Needed: 4,000 a year of the anchoring half of a clamp that keeps a glass stopper pressed into its socket. The datum is the underside of the socket's lip, on the neck's axis. The lip is 36 mm across and the neck below it 32 mm; the part goes on from the side and must stay on by itself. From above come two toothed posts, 6 mm wide, with backs about 19.3 mm and tooth tips 22.3 mm from the axis. Their teeth are 1 mm high at 2 mm pitch, undercut by 15°, and when shut the loaded ones pull upward 3.5 mm below datum. To free them, the posts are bent inward by 0.8 mm. The shut clamp should press with at least 20 N on glass of nominal height, and keep some force when the glass is 0.4 mm short. A neighbouring neck allows 32.5 mm from the axis, and the surroundings reach 90 °C.

A 2 mm tooth pitch can't set a force, so this half has to be the spring. I drew it for moulding in unfilled PEEK, with every window, catch and pad open along the pull, so that a plain two-plate tool will do, heated to about 180 °C and cut for PEEK's shrinkage. PEEK costs far more than acetal, but the part takes less than 4 g.

The collar's back is cut down to a bow, 4.5 mm wide and 2.8 thick. Three pads 0.7 mm high, one at each jaw and one at the middle of the bow, bear under the lip, so the posts' pull bends it. I estimate 35 N at 0.7 mm, or 50 N/mm, which leaves about 15 N on glass 0.4 mm short. Both figures are for room temperature. In acetal the same bow would give 26 N cold, but at 90 °C acetal keeps only about 40% of its stiffness, so the clamp would press with some 10 N, half of the 20 N needed, and creep would take more. PEEK is about a third stiffer and softens little by 90 °C, so the bow gives about 30 N hot, and some 13 N on the short glass. The half with the posts carries the same pull. In acetal, its collar's give and its posts' growth at 90 °C would take some 0.2 mm of the 0.7 mm, or about 9 N, so I ask its designer for the same PEEK. A third of the 30 N can then go to creep and to what give remains before the need is missed. The force is to be tested. Two 0.2 mm pads at the sides end the travel under a hard pinch.

The 28.8 mm mouth springs over the 32 mm neck and holds there. Each window starts 17.8 mm out, which gives the post room to bend. Its catch overlaps the tooth by 0.7 mm, undercut by 15° so that load draws them together. The ribbed wings span 64 mm.

The part in CadQuery (millimetres):

```python
"""Large lower yoke, drawn upside down: z = 0 is the underside of the socket's lip with the clamp shut, and z runs down the neck.
The pads are drawn unbent, so they reach into the lip."""

from math import acos, asin, atan2, degrees, hypot, pi, radians, sqrt, tan
import cadquery as cq

SOCKET_D = 32
LEAD_IN = 0.5  # at the windows
WIDTH, TIP, KNEE, PLATE, COLLAR, POST_X = 21, 11, 22, 3.5, 2.2, 19
SPAN, HIGH, JAW, SLOPE, BACK = 64, 7, 14.4, (20, 24.5), 4.5
BOW, PRELOAD = 2.8, 0.7  # the spring, for unfilled PEEK: acetal is too soft at 90 C
POST_T = 2.3
POST_W = 6
TOOTH = 1
LAND = 0.5
HOOK = 15  # working teeth and catches are undercut, so that a pull draws them together
CATCH = 0.7  # overlap of catch and tooth
FLEX_ROOM, PLAY = 1.2, 0.3  # behind and beside each post in its window
COLLAR_PLAY = 0.4  # on the diameter of the unground glass
SEAT_W = 1.2
PAD_L, STOP = 2, 0.2  # a lower yoke's pads, and the height of the two that end the bow's travel
DRAFT = 1
HOLLOW_DRAFT = 5
EDGE_R, JAW_R, WING_R = 0.5, 0.9, 2

bore, side = (SOCKET_D + COLLAR_PLAY) / 2, WIDTH / 2
tooth_tip = POST_X + POST_T + TOOTH
nose, wall = tooth_tip - CATCH, tooth_tip + PLAY


def outline(z):
    """The drafted outline of collar and wings at height z."""
    inset = z * tan(radians(DRAFT))
    inner, outer = bore + inset, bore + BACK - inset  # the collar's bore and back
    jaw, edge, end = JAW + inset, side - inset, SPAN / 2 - inset
    slant = atan2(side - TIP / 2, SPAN / 2 - KNEE)
    knee = KNEE - inset * tan(slant / 2)
    tip = TIP / 2 - inset * tan(pi / 4 - slant / 2)
    wing = [(jaw, -sqrt(inner**2 - jaw**2)), (jaw, -edge), (knee, -edge), (end, -tip),
            (end, tip), (knee, edge), (sqrt(outer**2 - edge**2), edge)]
    right = [cq.Edge.makeLine(cq.Vector(*p, z), cq.Vector(*q, z)) for p, q in zip(wing, wing[1:])]
    other = [(-u, v) for u, v in reversed(wing)]
    left = [cq.Edge.makeLine(cq.Vector(*p, z), cq.Vector(*q, z)) for p, q in zip(other, other[1:])]
    centre, up = cq.Vector(0, 0, z), cq.Vector(0, 0, 1)
    root, mouth = degrees(asin(edge / outer)), degrees(acos(jaw / inner))
    back_arc = cq.Edge.makeCircle(outer, centre, up, root, 180 - root)
    bore_arc = cq.Edge.makeCircle(inner, centre, up, -mouth, 180 + mouth)
    plan = cq.Face.makeFromWires(cq.Wire.assembleEdges([*right, back_arc, *left, bore_arc]))
    plan = plan.fillet2D(JAW_R - inset, [v for v in plan.Vertices() if v.Y < 0 and abs(v.X) < jaw + 0.01])
    plan = plan.fillet2D(WING_R + inset, [v for v in plan.Vertices() if v.Y > edge - 0.01 and abs(v.X) < outer])
    plan = plan.fillet2D(WING_R - inset, [v for v in plan.Vertices() if abs(v.X) > knee - 0.01])
    return plan.outerWire()


def seat(high, start, arc):
    """A ridge along a collar's bore, on its flat side; start and arc are degrees from the middle of the opening."""
    inner, lean = bore + 0.1, high * tan(radians(HOLLOW_DRAFT))
    return (
        cq.Workplane("XZ")
        .polyline([(inner, EDGE_R), (inner + lean / 2, -high), (inner + SEAT_W, -high), (inner + SEAT_W + lean, EDGE_R)])
        .close()
        .revolve(arc, (0, 0, 0), (0, 1, 0))
        .rotate((0, 0, 0), (0, 0, 1), start - 90)
    )


# between the ribs
flare = HIGH * tan(radians(HOLLOW_DRAFT))
half = side - COLLAR
foot = max(bore + COLLAR + 0.2, hypot(JAW + COLLAR, side - COLLAR))
core = (
    cq.Workplane("YZ")
    .polyline([(0, PLATE), (foot, PLATE), (foot - flare, PLATE + HIGH), (0, PLATE + HIGH)])
    .close()
    .revolve(360, (0, 0, 0), (0, 1, 0))
)
hollow = (
    cq.Workplane("YZ")
    .polyline([(-half + flare, PLATE), (half - flare, PLATE), (half, PLATE + HIGH), (-half, PLATE + HIGH)])
    .close()
    .extrude(SPAN, both=True)
    .cut(core)
    .edges()
    .filter(lambda e: abs(e.Center().x) < SPAN / 2 and e.Center().z < PLATE + HIGH - 0.1)
    .fillet(JAW_R)
)

# the ribs run down to the finger pads
slope = (
    cq.Workplane("XZ")
    .polyline([(-SPAN, PLATE), (-SLOPE[1], PLATE), (-SLOPE[0], HIGH), (SLOPE[0], HIGH),
               (SLOPE[1], PLATE), (SPAN, PLATE), (SPAN, 2 * HIGH), (-SPAN, 2 * HIGH)])
    .close()
    .extrude(SPAN, both=True)
    .edges("|Y")
    .filter(lambda e: abs(e.Center().x) < SLOPE[1] + 0.1)
    .fillet(WING_R)
)

# the collar's back is cut down to a bow
low, crest = bore - EDGE_R - 0.7 * (HIGH - BOW), bore - EDGE_R
dip = (
    cq.Workplane("XZ")
    .polyline([(-crest - 1, HIGH), (-crest, HIGH), (-low, BOW), (low, BOW),
               (crest, HIGH), (crest + 1, HIGH), (crest + 1, 2 * HIGH), (-crest - 1, 2 * HIGH)])
    .close()
    .extrude(-SPAN)
    .edges("|Y")
    .filter(lambda e: abs(e.Center().x) < crest + 0.1)
    .fillet(JAW_R)
)

# an open, springy collar with two ribbed wings, its flat side on z = 0
body = cq.Workplane(obj=cq.Solid.makeLoft([outline(0), outline(HIGH)], True)).cut(slope).cut(dip)
top = [f for f in body.faces().vals() if f.normalAt().z > 0.5]
top_edges = [e for f in top for e in f.Edges()]
rim = [e for e in top_edges if sum(e.isSame(other) for other in top_edges) == 1]
body = body.newObject(rim).fillet(EDGE_R)
body = body.faces("<Z").edges().fillet(EDGE_R)
body = body.cut(hollow)

# the posts' ways through a lower yoke, each with a ramp that ends in the catch
back, lean = POST_X - FLEX_ROOM, tan(radians(DRAFT))
ramp, land = (LAND + CATCH + PLAY) / (1 - lean), LAND / (1 - lean)
below, above = PLATE * lean, (HIGH - PLATE) * lean
half_w = POST_W / 2 + PLAY
sides = (
    cq.Workplane("YZ")
    .polyline([(-half_w - below, 0), (half_w + below, 0), (half_w - above, HIGH), (-half_w + above, HIGH)])
    .close()
    .extrude(SPAN)
)
windows = (
    cq.Workplane("XZ")
    .polyline([(back - below, 0), (wall + below, 0), (wall + ramp * lean, PLATE - ramp),
               (nose + land * lean, PLATE - land), (nose - above, HIGH), (back + above, HIGH)])
    .close()
    .extrude(POST_W, both=True)
    .intersect(sides)
    .mirror("YZ", union=True)
)
body = body.cut(windows)
body = body.faces("<Z").edges("|X").filter(lambda e: abs(e.Center().y) < POST_W).chamfer(LEAD_IN)

# from the middle of the collar's opening to where its bore begins, past the jaw's rounded corner
start = degrees(asin(JAW / bore) + JAW_R / 2 / bore)
arc = degrees(2 * PAD_L / SOCKET_D)
for at in (start, 180 - arc / 2, 360 - start - arc):
    body = body.union(seat(PRELOAD, at, arc))
for at in (90, 270):
    body = body.union(seat(STOP, at - arc / 2, arc))

# the catches' hooked faces
hook = tan(radians(HOOK))
hooks = (
    cq.Workplane("XZ")
    .polyline([(nose - 1, PLATE + hook), (wall, PLATE - (wall - nose) * hook), (wall + 1, PLATE + hook)])
    .close()
    .extrude(POST_W / 2 + 2 * PLAY, both=True)
    .mirror("YZ", union=True)
)

result = body.cut(hooks)
```
